We need 480,000 sheets a year for the stators of 80,000 small drone motors. The sheets are bonded into a stack on a 5.0 mm tube that has a flat 2.3 mm from its axis; 2.3 mm of the tube's length is free for them. Around the stack turns a ring of twelve magnets with an inner radius of 5.15 mm.

Each stator carries a three-phase winding of 0.2 mm wire over a 0.1 mm insulating coat. The motor reaches about 31,000 rpm, and its lead has to leave at a fixed angle to the tube's flat.

The numbers give six sheets a stator, so at 0.35 mm the stack is 2.1 mm high and fits the tube. M270-35A is stamped in a progressive die, the only sensible way to make half a million small stars.

Nine teeth suit three phases and twelve poles. The outside is 10 mm, which leaves an air gap of 0.15 mm. Teeth are 1.0 mm wide, and the yoke is 0.57 mm at its thinnest, behind the slots. Slot mouths of 0.8 mm still leave 0.6 mm after coating, so the 0.2 mm wire passes.

The bore is 5.04 mm with a flat at 2.32 mm, for 0.02 mm of glue. That flat lines up the teeth and sets the lead's angle.

At 31,000 rpm the field alternates at 31,000 / 60 x 6 = 3,100 Hz. Sheet of 0.2 mm would cut eddy losses to about a third but needs ten sheets, so I accept the heat, subject to test.

CAD program (CadQuery, mm):

```python
"""Stator lamination."""

from math import asin, cos, pi, sin, sqrt
import cadquery as cq

BASE_TUBE_D = 5
BASE_FLAT = 2.3  # from the axis: a flat on the tube lines the sheets up, and turns the stack to its lead
STATOR_D, TEETH, TOOTH_W, YOKE_R, TIP_R, SLOT_MOUTH = 10, 9, 1.0, 3.15, 4.55, 0.8
LAMINATION_T = 0.35
GLUE = 0.04


def both_ends(half):
    return [*half, *((a, -b) for a, b in reversed(half))]


def slot_outline():
    """The slot between two teeth of the stator, about +x."""
    angles = [(r, pi / TEETH - asin(TOOTH_W / 2 / r)) for r in (YOKE_R, TIP_R)]
    flank = [(r * cos(a), r * sin(a)) for r, a in angles]
    points = [*flank, (TIP_R, SLOT_MOUTH / 2), (STATOR_D / 2 + 0.6, SLOT_MOUTH / 2)]
    return both_ends(points)


def make_lamination():
    lamination = cq.Workplane("XY").circle(STATOR_D / 2).extrude(LAMINATION_T)

    slot = cq.Workplane("XY").polyline(slot_outline()).close().extrude(LAMINATION_T)
    for i in range(TEETH):
        lamination = lamination.cut(slot.rotate((0, 0, 0), (0, 0, 1), (i + 0.5) * 360 / TEETH))

    r, flat = (BASE_TUBE_D + GLUE) / 2, BASE_FLAT + GLUE / 2
    y = sqrt(r**2 - flat**2)
    bore = (
        cq.Workplane("XY")
        .moveTo(flat, -y)
        .lineTo(flat, y)
        .threePointArc((-r, 0), (flat, -y))
        .close()
        .extrude(LAMINATION_T)
    )
    return lamination.cut(bore)


result = make_lamination()
```
